- **Job:** close the rear of a drone's tilting camera drum, keep dust off the sensor board and let its flat cable out.
- **Datum:** the tilt axis at the centre line; the joint plane passes through the axis, square to the line of sight.
- **Front half at the joint:** outside radius 11.5 mm and half width 7.7 mm; inside radius 10.3 mm and half width 6.5 mm.
- **Lugs:** the front half carries 4 mm lugs on the axis. Behind the joint plane they begin 7.8 mm from the centre.
- **Board:** its connector reaches 0.5 mm behind the joint plane, within 3 mm of the centre sideways.
- **Cable:** flat, 0.4 mm thick, leaving straight backward close to the axis's level.
- **Motion:** the drum turns 90°, so the outside must carry on the front half's round.
- **Load:** finger pressure only.
- **Quantity:** 100,000 a year. The joint is never opened again.

The outside is settled by the front half: a half drum of 11.5 mm radius and 7.7 mm half width. I keep the 1.2 mm wall so that the rims match, and mould it in ABS, the front's material, because the two are welded together.

The rims alone would not locate each other. Four ribs, 9.5 mm above and below the axis, therefore stand 1.5 mm past the joint, just inside the front's side walls with 0.03 mm of play. Behind the joint each one is filled out to this half's own side wall and round wall.

The ribs stand so far out because they must locate the halves up and down too. At 8 mm from the axis they would stop 1.6 mm short of the front's round wall, and the drum could be welded with a step in its round. At 9.5 mm only 0.09 mm is left at their tips.

At half width 7.7 mm the sides pass the lugs with 0.1 mm to spare.

A hole 5 mm wide and 3.5 mm high goes through the rear wall near the axis. The cavity forms it along the pull, so the mould needs no slide. But the cable fills only 0.4 mm of the height, and the 3.1 mm left open would let dust in to the sensor board. After welding, the hole is therefore closed round the cable with neutral-cure silicone, flush with the drum's round. This silicone gives off no acid that could corrode the board, and it cures before the drum is fitted.

The part in CadQuery (millimetres):

```python
"""Camera back. The origin lies on the tilt axis (x) at the centre line; the camera looks along +z, and +y is up."""

import math
import cadquery as cq

WALL = 1.0
DRAFT = 0.8  # degrees, on every face along the pull
LEAN = math.tan(math.radians(DRAFT))
BARREL_R = 11.5
BARREL_HALF = 7.7
CAMERA_WALL = 1.2


def block(x0, x1, y0, y1, root, tip, lean=LEAN):
    """A drafted prism that has these sizes at height root, and narrows toward tip."""
    width, depth = x1 - x0, y1 - y0
    inset = abs(tip - root) * lean
    return (
        cq.Workplane("XY", origin=((x0 + x1) / 2, (y0 + y1) / 2, root))
        .rect(width, depth)
        .workplane(offset=tip - root)
        .rect(width - 2 * inset, depth - 2 * inset)
        .loft(ruled=True)
    )


def rib(x0, x1, y0, y1, root, tip):
    """A drafted rib that has these sizes at its tip."""
    return block(x0, x1, y0, y1, tip, root, lean=-LEAN)


def drum(radius):
    return cq.Workplane("YZ").circle(radius).extrude(20, both=True)


def barrel(inset=0):
    """The rear half of the drum about x."""
    half = BARREL_HALF - inset
    return drum(BARREL_R - inset).intersect(block(-half, half, -20 + inset, 20 - inset, 0, -15))


result = barrel().cut(barrel(CAMERA_WALL))

# Four ribs stand up into the front half and locate it sideways, up and down; behind the joint they are filled out to both walls
edge = BARREL_HALF - CAMERA_WALL
for y in (-9.5, 9.5):
    filled = sorted((y - math.copysign(0.8, y), math.copysign(BARREL_R, y)))
    filling = rib(edge - 1.4, edge + 0.4, *filled, -10, -0.1).intersect(barrel(WALL / 2))
    locator = rib(edge - 1.2, edge - 0.05, y - 0.6, y + 0.6, -10, 1.5).intersect(drum(BARREL_R - WALL / 2))
    for shape in (filling, locator):
        result = result.union(shape).union(shape.mirror("YZ"))

result = result.cut(rib(-2.5, 2.5, -1, 2.5, -13, -9))  # for the cable; closed round it with silicone after welding
```
